Air enters each digit of a rehabilitation glove through this part, which stands on the fabric over the back of the hand and holds the first bellows. From the middle of its underside, x toward the fingertip and z up, the bellows' neck ends at x = 7.5, z = 11.5 mm; it has a 0.7 mm wall and an 8.0 mm bore that flares after 1.8 mm, and is closed by a ring to 9.2 mm outside. A 6 by 4 mm polyurethane tube arrives along the same axis from behind and passes a rubber bush at x = -7.5 mm, which needs a 7.4 mm hole in a 1.2 mm wall. At 160 kPa the bellows pushes backward with 21 N, tilted up to 33 degrees upward in a fist; under vacuum the part must stop the next one at x = 19.5 mm with 10 N. Two 1 mm cords are anchored at x = 3.9, y = ±4.6 mm. Yearly need: 100,000.

The push comes from one side only, so bending of the upright decides the shape. A plain post 6 by 2.4 mm would see 21 N × 9.7 mm / 5.8 mm³ = 35 MPa where it meets the foot, too much for damp PA6 under daily load. A 1.6 mm gusset behind it stiffens the lower part, and the plain post above it sees 21 N × 5.1 mm / 5.8 mm³ = 18 MPa.

One moulding carries everything on the axis. In front is a spigot with an 8.6 mm bead for the neck and a nose that reaches the stop point, with a cross hole for the folds. Behind the post a barb 6 mm long, with a 4.9 mm ridge, takes the tube. The bush sits in a separate thin eye, 10.5 mm across.

The foot is 18 by 12 mm. Its eight 1.2 mm holes lie clear of post and barb, so a needle reaches them from above, and the front pair also takes the cords.

The part in build123d (millimetres):

```python
"""Inlet seat."""

import math
from functools import cache
from build123d import *

CLOTH = 1.5  # fabric-faced stretch neoprene, which doesn't fray
AXIS_H = 13  # bellows axis above the orange fabric
SPAN = 24  # a bellows from seat to seat, with its joint straight
SPIGOT_D, BEAD_AT, BEAD_D, BEAD_L, BEAD_CONE = 8.1, 2.8, 8.6, 0.4, 2.2  # the bead locks behind the neck
NOSE_D, NOSE_TIP_D, NOSE_R, NOSE_PORT, NOSE_PORT_AT, AIR_BORE = 5.6, 4.8, 0.7, 1.8, 6.6, 2.4
SEAT_L = {"short": 7.5, "medium": 10, "long": 14.5, "inlet": 15, "tip": 11}  # between the faces that the necks bear on
FOOT_W, FOOT_T, FOOT_CORNER, FOOT_PAST, LEG_W, LEG_T, EYE_D = 12, 1.8, 1.2, 1.5, 6, 1.2, 9.2
LINK_D, WAIST_D = 7.2, 6.2  # the pipe between two eyes
POST_T, GUSSET_T, GUSSET = 2.4, 1.6, (6, 5.7)  # the upright of an end seat, which is pushed from one side only
CAP_D, CAP_H = 7, 1
TIP_HEEL = 8
STITCH_D, STITCH_Y, STITCH_PITCH = 1.2, 4.6, 2.6  # the feet are sewn on through these holes, like buttons
GROMMET_HOLE = 7.4
GROMMET_EYE_D = 10.5
BARB_D = 4.4
BARB_RIDGE = 4.9
BARB_L = 6
DRAFT = 1
SLOPE = math.tan(math.radians(DRAFT))


def point(place, *at):
    return (place * Pos(*at)).position


def way(place, *along):
    return point(place, *along) - place.position


def axis_height(kind):
    """An inlet seat stands on the hand panel, which laps over the orange fabric."""
    return AXIS_H - CLOTH * (kind == "inlet")


DOWN = (Align.CENTER, Align.CENTER, Align.MAX)


def turned(profile, plane=Plane.XZ, axis=Axis.Z):
    """In a BuildPart: a profile of (radius, height) turned about the axis."""
    with BuildSketch(plane) as section:
        Polygon(*profile, align=None)
    revolve(section.sketch, axis)


def turned_along(place, profile):
    """In a BuildPart: a profile of (x, radius) turned about x of that place."""
    turned(profile, Plane(place), Axis(place.position, way(place, 1, 0, 0)))


def spigot_place(kind, side):
    """On the face that a bellows' neck bears on, with x along the bellows. side: 1 in front, -1 behind."""
    return Rot(0, 0, 90 - 90 * side) * Pos(SEAT_L[kind] / 2, 0, axis_height(kind))


SPIGOT_SIDES = {"short": (-1, 1), "medium": (-1, 1), "long": (-1, 1), "inlet": (1,), "tip": (-1,)}
FEED_EYE = spigot_place("inlet", 1) * Pos(-SEAT_L["inlet"], 0, 0)  # in line with the inlet seat's barb
FEED_BARB = spigot_place("inlet", 1) * Pos(-POST_T, 0, 0) * Rot(0, 0, 180)


def foot_ends(kind):
    half = SEAT_L[kind] / 2
    return (-half - TIP_HEEL, half) if kind == "tip" else (-half - FOOT_PAST, half + FOOT_PAST)


def stitch_holes(kind):
    """Each lies open to the needle from above in the finished chain."""
    half = SEAT_L[kind] / 2
    free, behind_post = half - LEG_T - STITCH_D, half - POST_T - STITCH_D
    xs = {"tip": (-behind_post, (free - behind_post) / 2, free), "inlet": (-free, STITCH_PITCH - free, behind_post - STITCH_PITCH, behind_post)}.get(kind, (-free, free))
    return [(x, side * STITCH_Y) for x in xs for side in (-1, 1)]


def stitch_pins(kind, reach):
    return [Pos(x, y, 1.5 * FOOT_T) * Cylinder(STITCH_D / 2, reach, align=DOWN, mode=Mode.PRIVATE) for x, y in stitch_holes(kind)]


@cache
def spigot():
    """Along x from a seat's eye: the neck's seat, the bead and the nose."""
    with BuildPart() as body:
        with BuildSketch() as section:
            Polygon((0, 0), (SPAN / 2, 0), (SPAN / 2, NOSE_TIP_D / 2), (BEAD_AT + BEAD_L + BEAD_CONE, NOSE_D / 2), (BEAD_AT + BEAD_L, BEAD_D / 2), (BEAD_AT, BEAD_D / 2), (BEAD_AT, SPIGOT_D / 2), (0, SPIGOT_D / 2), align=None)
            fillet([v for v in section.vertices() if v.X > BEAD_AT + BEAD_L / 2 and v.Y > 1], NOSE_R)
        revolve(axis=Axis.X)
        with Locations((NOSE_PORT_AT, 0, 0)):
            Cylinder(NOSE_PORT / 2, BEAD_D, rotation=(90, 0, 0), mode=Mode.SUBTRACT)
    return body.part


def upright(place, thick, eye_d):
    """In a BuildPart: an eye on its leg, behind that place."""
    drop = place.position.Z - FOOT_T / 2
    with BuildSketch(Plane(place * Rot(0, 90, 0))) as outline:
        Circle(eye_d / 2)
        Rectangle(drop, LEG_W, align=(Align.MIN, Align.CENTER))
    extrude(outline.sketch, amount=-thick)


def seat_outside(kind):
    (rear, front), at_end = foot_ends(kind), kind in ("inlet", "tip")
    half, edge = FOOT_W / 2, FOOT_W / 2 * SLOPE
    with BuildPart() as body:
        with BuildSketch(Plane.YZ.offset(rear)):
            Polygon((0, 0), (half, edge), (half, FOOT_T - edge), (0, FOOT_T), (-half, FOOT_T - edge), (-half, edge), align=None)
        extrude(amount=front - rear)
        chamfer(body.edges().filter_by(Axis.Z), FOOT_CORNER)
        for side in SPIGOT_SIDES[kind]:
            place = spigot_place(kind, side)
            upright(place, POST_T if at_end else LEG_T, EYE_D)
            add(place * spigot())
            if at_end:
                x = SEAT_L[kind] / 2 - POST_T / 2
                with BuildSketch(Plane.XZ):
                    Polygon((side * x, FOOT_T / 2), (side * x, FOOT_T + GUSSET[1]), (side * (x - POST_T / 2 - GUSSET[0]), FOOT_T / 2), align=None)
                extrude(amount=GUSSET_T / 2, both=True)
        if kind == "inlet":
            upright(FEED_EYE * Pos(LEG_T / 2, 0, 0), LEG_T, GROMMET_EYE_D)
            barb(FEED_BARB, 1)
        elif kind == "tip":
            turned_along(spigot_place(kind, -1) * Pos(-POST_T, 0, 0), [(0, 0), (0, CAP_D / 2), (-CAP_H / 2, CAP_D / 2), (-CAP_H, CAP_D / 2 - 1), (-CAP_H, 0)])
        else:
            reach = SEAT_L[kind] / 2 - LEG_T / 2
            with BuildSketch(Plane.XY.offset(AXIS_H)):
                with BuildLine():
                    ThreePointArc((-reach, LINK_D / 2), (0, WAIST_D / 2), (reach, LINK_D / 2))
                    Polyline((reach, LINK_D / 2), (reach, 0), (-reach, 0), (-reach, LINK_D / 2))
                make_face()
            revolve(axis=Axis((0, 0, AXIS_H), (1, 0, 0)))
    return body.part


def pin(place, length, d):
    """A core pin with half the draft: d across at that place, and wider along its x."""
    return Solid.make_cone(d / 2, d / 2 + length * SLOPE / 2, length, Plane(place.position, z_dir=way(place, 1, 0, 0)))


def seat_pins(kind, reach):
    """The air way, as the pins that form it: first the one from the front."""
    if kind in ("inlet", "tip"):
        start = spigot_place(kind, *SPIGOT_SIDES[kind]) * Pos(-POST_T / 2, 0, 0)
        pins = [pin(start, reach, AIR_BORE)]
        if kind == "inlet":
            pins.append(pin(start * Rot(0, 0, 180), reach, AIR_BORE) + pin(FEED_EYE * Rot(0, 0, 180) * Pos(-LEG_T, 0, 0), reach, GROMMET_HOLE))
        return pins
    return [pin(Pos(0, 0, AXIS_H) * Rot(0, 0, turn), reach, AIR_BORE) for turn in (0, 180)]


def barb(place, root):
    """In a BuildPart: a hose barb along x of that place."""
    turned_along(place, [(-root, 0), (BARB_L, 0), (BARB_L, BARB_D / 2 - 0.1), (BARB_L - 2.5, BARB_RIDGE / 2), (BARB_L - 2.5, BARB_D / 2), (-root, BARB_D / 2)])


kind = "inlet"

with BuildPart() as moulding:
    add(seat_outside(kind))
    add([*seat_pins(kind, SPAN), *stitch_pins(kind, 2 * FOOT_T)], mode=Mode.SUBTRACT)

result = moulding.part
```
